Twelve separate wound teeth have to stay together as a ring while their coils are linked and varnished, and until a hot housing is shrunk round them. One of these pieces goes on each end of the iron and stays in the motor.

- Datum: the end face of the iron and the motor's axis.
- Each tooth offers a 2.4 hole at radius 56, every 30°, open through the stack.
- Insulating end caps stand inside, reaching radius 54.5.
- The housing's smallest bore beside it has radius 58, and nothing may scrape it.
- Up to 3 of height is free above the iron, under the winding's leads.
- The housing arrives at 180 °C and cools within minutes; service is at about 100 °C, beside live wires.
- Quantity: 24,000 a year.

Only 3.5 mm of radial room lies between end caps and housing, next to live wires. An insulating moulding suits that, and it makes ring and twelve pegs in one shot. PBT with 30 % glass stays stiff through the brief heat of the housing.

The ring runs from radius 54.6 to 57.7 and is 2.5 thick, which leaves 0.3 to the housing. Its pegs are 2.34 across for the 2.4 holes, 3 long, with a lead-in at the tip so that twelve can be started together.

The mould parts at the root of the pegs. The gate sits on a small flat of the rim, 57.3 from the axis, so the stub it leaves stays clear of the housing's bore. The ring's sides lean by 0.1, which helps it out of the mould, and the edges of its free face are rounded by 0.5.

CAD program (FreeCAD, mm):

```python
"""Stator ring. Twelve pegs hold the teeth in a ring until the housing does."""

import FreeCAD as App
import Part
from FreeCAD import Vector

DRAFT = 1.5
TEETH = 12
PEG_R = 56
PEG_D = 2.4
STATOR_RING = (54.6, 57.7, 2.5)
GATE_FLAT = 57.3                # on the ring's rim, from the axis: the gate's vestige clears the housing


def pin(diameter, length):
    """A pin from z = 0 with a lead-in at its tip."""
    r, tip = diameter / 2, 0.3
    shank = abs(length) - tip
    axis = Vector(0, 0, 1 if length > 0 else -1)
    body = Part.makeCylinder(r, shank, Vector(0, 0, 0), axis)
    lead_in = Part.makeCone(r, r - tip, tip, axis * shank, axis)
    return body.fuse(lead_in).removeSplitter()


inside, outside, thick = STATOR_RING
part = Part.makeCone(outside, outside - 0.1, thick).cut(Part.makeCone(inside, inside + 0.1, thick))
part = part.makeFillet(0.5, [e for e in part.Edges if e.CenterOfMass.z > thick - 0.01])

gate = Part.makeBox(2, 30, 10, Vector(GATE_FLAT, -15, -5))
part = part.cut(gate.rotated(Vector(GATE_FLAT, 0, 0), Vector(0, 1, 0), -DRAFT))

peg = pin(PEG_D - 0.06, -3).translated(Vector(PEG_R, 0, 0))
pegs = [peg.rotated(Vector(0, 0, 0), Vector(0, 0, 1), i * 360 / TEETH) for i in range(TEETH)]

result = part.multiFuse(pegs).removeSplitter()
Part.show(result)
```
